Our cleaning robot's battery slides in from one side on two rails, and something must stop it at the end of its travel. Please design that stop.

Datum: a point on the top face of the frame plate, in the plane where the battery's inner end must halt, 45 mm to one side of the battery's centreline. The battery weighs 11 kg, is 170 mm wide and 140 mm high, and its underside runs 3 mm above the plate. Its end face is flat there.

Slammed home, it can hit with 300 N. The plate is 5 mm steel, part of a welded frame that is powder coated afterwards. The bay is dry, but the air carries dust and ammonia. We build 200 robots a year, with one stop in each.

The stop only has to stand up and take a blow, so it is one flat piece of 4 mm mild steel. It is laser cut and welded to the plate by its foot, and it gets its coating with the frame. The weld is a 4 mm fillet along the back and round both ends, with none on the battery's side: the battery runs only 3 mm above the plate, and would halt early against the bead.

It is 30 mm wide and 22 mm high, so the battery's end meets it over 19 mm of height. The worst case is the whole 300 N at the top edge: 300 × 22 / (30 × 4² / 6) = 83 MPa at the foot, against a yield of 235 MPa. The weld along the back, 2.8 mm thick at its throat, would see 300 × 22 / (30 × 2.8² / 6) = 168 MPa even without the ends' help, and holds too. In 2 mm sheet the same blow would give 330 MPa and bend it.

The top corners are rounded to 4 mm, so that they don't cut a hand reaching into the bay.

The model, in build123d:

```python
"""Battery buffer."""

import math
from build123d import *

ADD = Mode.ADD
X, Y, Z = Vector(1, 0, 0), Vector(0, 1, 0), Vector(0, 0, 1)
FRAME_T = 4


def spot(place, *point):
    """Where a piece's own point lies once the piece is placed."""
    return (place * Pos(*point)).position


def outline(*corners):
    """A sketch through corners (u, v) or (u, v, radius)."""
    points, turns, edges = [Vector(*c[:2]) for c in corners], [], []
    for k, (p, corner) in enumerate(zip(points, corners)):
        if len(corner) < 3 or not corner[2]:
            turns.append((p,))
            continue
        a, b = (points[k - 1] - p).normalized(), (points[(k + 1) % len(points)] - p).normalized()
        half, r = math.acos(a.dot(b)) / 2, corner[2]
        turns.append((p + a * r / math.tan(half), p + (a + b).normalized() * (r / math.sin(half) - r), p + b * r / math.tan(half)))
    for turn, following in zip(turns, turns[1:] + turns[:1]):
        if len(turn) == 3:
            edges.append(Edge.make_three_point_arc(*turn))
        if (turn[-1] - following[0]).length > 1e-6:
            edges.append(Edge.make_line(turn[-1], following[0]))
    return Face(Wire(edges))


def laid(sketch, axis, level):
    """The sketch square to an axis: its u, v are y, z for "X"; x, z for "Y"; x, y for "Z"."""
    return {"X": Plane.YZ.offset(level), "Y": Plane.XZ.offset(-level), "Z": Plane.XY.offset(level)}[axis] * sketch


def pad(sketch, axis, start, end, mode=ADD, place=Location()):
    """Extrudes a sketch along an axis from start to end."""
    way = spot(place, *{"X": X, "Y": Y, "Z": Z}[axis]) - place.position
    extrude(place * laid(sketch, axis, min(start, end)), abs(end - start), dir=way, mode=mode)


with BuildPart() as stop:
    pad(outline((-15, 0), (15, 0), (15, 22, 4), (-15, 22, 4)), "Y", -FRAME_T, 0)

result = stop.part
```
